This is the body between a servo motor's two end shields. Measure from the flange face, rearward.

It spans 17 to 94. The front shield enters with a 123.96 mm spigot and the rear one with 118.96 mm, each 4.5 mm long. M6 screws come from both ends on a 136 mm circle, at 34° and every 90°, reaching 10 mm in at the front and 13 mm at the rear.

The wound stator, 122.2 mm outside, sits from 24 to 76 and enters from the front. It reacts 28.65 N m and must stay tight when hot, about 110 °C; a 2 mm pin at 60, on top, sets its angle. The housing carries its heat to the air.

On top, 65 mm above the axis, stands a 40 mm square pedestal centred at 73, with M3 screws 29.4 mm apart. Leads need a 13 x 10 mm window at 84, and an M4 earth screw sits at 79.2, 12 mm aside. M8 heads, 13 mm across, pass along the corners at 72.5 mm radius. Quantity: 20,000 a year.

The outline can stay the same from end to end, so the housing is a 77 mm slice of 6063-T6 extrusion. Cooling grooves and relieved corners then cost no machining.

The stator seat is bored to 122.0 mm, which gives 0.2 mm of interference. Heated to 200 °C it opens by 122 × 23.4e-6 × 180 = 0.51 mm, and the stack drops in past a lead-in cone to a 1.5 mm shoulder at 76. At nominal sizes the cold housing's average hoop stress stays below 0.2 / 122 × 69 GPa = 113 MPa.

The shrink fit also opens the front spigot bore, which ends 2.5 mm ahead of the stack, by up to 0.2 mm; the spigot's play is only 0.04 mm. Bored to 124 mm beforehand, it would leave the front shield loose and off centre. So it is first bored to 123.5 mm, and finished to 124 mm with the stator in place and its winding covered against chips, true to the stator's bore. Opened by the full 0.2 mm, it still leaves 124 - 123.7 = 0.3 mm for that cut, or 0.15 mm a side. The model shows the housing as it goes to the shrink fit, with the 123.5 mm bore.

The wall over the stator is 4 mm at the flats and at the cut-back corners. The twenty grooves are 3.5 mm deep and lie where the round bore leaves more metal. Those on top start about 24 mm from the middle, outside the pedestal's foot. The earth screw stands behind the stack, where the smaller bore leaves 6.7 mm of thread.

The part in FreeCAD (millimetres):

```python
"""Housing."""

import math
import FreeCAD as App
import Part
from FreeCAD import Vector

FRAME = 130
HOUSING_FROM, HOUSING_TO = 17, 94
POWER_AT = 73
LOBE_WIDE, LOBE_NARROW = 44.5, 42  # the wide lobe carries a screw
RELIEF_R = 65
LOBE_FILLET, RELIEF_FILLET = 4, 3
GROOVE_W, GROOVE_DEEP, GROOVE_PITCH = 3.7, 3.5, 5.5
FLANK_GROOVE_AT, FLANK_GROOVES = 23.5, 3
TOP_GROOVE_AT, TOP_GROOVES = 26.5, 2
TIE_PCD, TIE_ANGLE = 136, 34
TIE_THREAD = 15
LEAD = 0.5  # lead-in chamfers
SPIGOT_L = 4.5
STATOR_D = 122
SHEET, SHEETS = 0.5, 104
STACK_FROM = 24
STACK_L = SHEET * SHEETS
STACK_TO = STACK_FROM + STACK_L
FRONT_BORE, REAR_BORE = 124, 119
FRONT_STOCK = 0.5  # left in the front bore, which is finished after the shrink fit, true to the stator's bore
DOWEL_D = 2
DOWEL_PRESS = 0.02
DOWEL_AT = 60
MS_PITCH = 29.4
WINDOW_W, WINDOW_L, WINDOW_R, WINDOW_AT = 13, 10, 3.5, 84
EARTH_X = 12
EARTH_AT = 79.2


def polar(radius, angle):
    return radius * math.cos(math.radians(angle)), radius * math.sin(math.radians(angle))


def turn(point, angle):
    c, s = polar(1, angle)
    return point[0] * c - point[1] * s, point[0] * s + point[1] * c


def lean(length, angle):
    """What a wall of that length gives way at that draft."""
    return length * math.tan(math.radians(angle))


def ring_of(points, count):
    return [turn(p, 360 * k / count) for k in range(count) for p in points]


TIES = [polar(TIE_PCD / 2, TIE_ANGLE + 90 * k) for k in range(4)]
MS_BOLTS = ring_of([(MS_PITCH / 2, MS_PITCH / 2)], 4)
TOP = FRAME / 2


def flat(corners, z=0):
    """A face at height z through corners (x, y, radius)."""
    spots = [Vector(x, y, z) for x, y, _ in corners]
    arcs = []
    for i, spot in enumerate(spots):
        radius = corners[i][2]
        back = (spots[i - 1] - spot).normalize()
        ahead = (spots[(i + 1) % len(spots)] - spot).normalize()
        half = back.getAngle(ahead) / 2
        reach = radius / math.tan(half)
        middle = (back + ahead).normalize() * (radius / math.sin(half) - radius)
        arcs.append((spot + back * reach, spot + middle, spot + ahead * reach))
    edges = []
    for i, arc in enumerate(arcs):
        edges.append(Part.Arc(*arc).toShape())
        edges.append(Part.LineSegment(arc[2], arcs[(i + 1) % len(arcs)][0]).toShape())
    return Part.Face(Part.Wire(edges))


def section(points):
    """A half section (radius, z), to be revolved about z."""
    corners = [Vector(r, 0, z) for r, z in points]
    return Part.Face(Part.makePolygon(corners + corners[:1]))


def body_corners(grooved=False):
    """The relieved square of housing and shields, anticlockwise."""
    diagonal, corners = RELIEF_R * math.sqrt(2), []
    for k in range(4):
        first, count = ((FLANK_GROOVE_AT, FLANK_GROOVES), (TOP_GROOVE_AT, TOP_GROOVES))[k % 2]
        middles = sorted(s * (first + i * GROOVE_PITCH) for i in range(count if grooved else 0) for s in (-1, 1))
        side = [(x, m + s * GROOVE_W / 2, 0.5) for m in middles for x, s in ((TOP, -1), (TOP - GROOVE_DEEP, -1), (TOP - GROOVE_DEEP, 1), (TOP, 1))]
        side += [(TOP, LOBE_WIDE, LOBE_FILLET), (diagonal - LOBE_WIDE, LOBE_WIDE, RELIEF_FILLET),
                 (LOBE_NARROW, diagonal - LOBE_NARROW, RELIEF_FILLET), (LOBE_NARROW, TOP, LOBE_FILLET)]
        corners += [(*turn(c, 90 * k), c[2]) for c in side]
    return corners


def drill_hole(diameter, depth, point=140):
    """Half section of a blind hole from z = 0 down, with the drill's point."""
    r = diameter / 2
    return section([(0, 0), (r, 0), (r, -depth), (0, -depth - lean(r, 90 - point / 2))])


def tapped_hole(d, pitch, length):
    """A blind tapped hole from z = 0 down: the thread at its major diameter, the core three pitches further."""
    core = drill_hole(d - pitch, length + 3 * pitch).revolve(Vector(0, 0, 0), Vector(0, 0, 1), 360)
    thread = Part.makeCylinder(d / 2, length, Vector(0, 0, -length))
    return core.fuse(thread).removeSplitter()


FRONT_ROUGH_R = (FRONT_BORE - FRONT_STOCK) / 2  # the cones at both its ends run on to it, so that the finished bore ends on them
STATOR_SEAT = [(FRONT_BORE / 2 + LEAD, HOUSING_FROM), (FRONT_ROUGH_R, HOUSING_FROM + 1 + FRONT_STOCK), (FRONT_ROUGH_R, HOUSING_FROM + SPIGOT_L + FRONT_STOCK), (STATOR_D / 2, STACK_FROM - LEAD),
               (STATOR_D / 2, STACK_TO), (REAR_BORE / 2, STACK_TO)]
REAR_MOUTH = [(REAR_BORE / 2, HOUSING_TO - 1), (REAR_BORE / 2 + LEAD, HOUSING_TO)]
PEDESTAL_BOLTS = [(x, POWER_AT + z) for x, z in MS_BOLTS]

housing = flat(body_corners(grooved=True), HOUSING_FROM).extrude(Vector(0, 0, HOUSING_TO - HOUSING_FROM))
bore = section([(0, HOUSING_FROM), *STATOR_SEAT, *REAR_MOUTH, (0, HOUSING_TO)])
housing = housing.cut(bore.revolve(Vector(0, 0, 0), Vector(0, 0, 1), 360))

rear_tie = tapped_hole(6, 1, TIE_THREAD)
front_tie = rear_tie.rotated(Vector(0, 0, 0), Vector(1, 0, 0), 180)
housing = housing.cut([rear_tie.translated(Vector(x, y, HOUSING_TO)) for x, y in TIES]
                      + [front_tie.translated(Vector(x, y, HOUSING_FROM)) for x, y in TIES])

# under the pedestal: the leads' window, its four screws, the earth screw and the stator's dowel
window = Part.makeBox(WINDOW_W, 10, WINDOW_L, Vector(-WINDOW_W / 2, TOP - 10, WINDOW_AT - WINDOW_L / 2))
window = window.makeFillet(WINDOW_R, [e for e in window.Edges if e.BoundBox.YLength > 1])
holes = [(x, z, 3 / 2) for x, z in PEDESTAL_BOLTS]
holes += [(EARTH_X, EARTH_AT, 4 / 2), (0, DOWEL_AT, (DOWEL_D - DOWEL_PRESS) / 2)]
housing = housing.cut([window] + [Part.makeCylinder(r, 10, Vector(x, TOP, z), Vector(0, -1, 0)) for x, z, r in holes])

result = housing.removeSplitter()
Part.show(result)
```
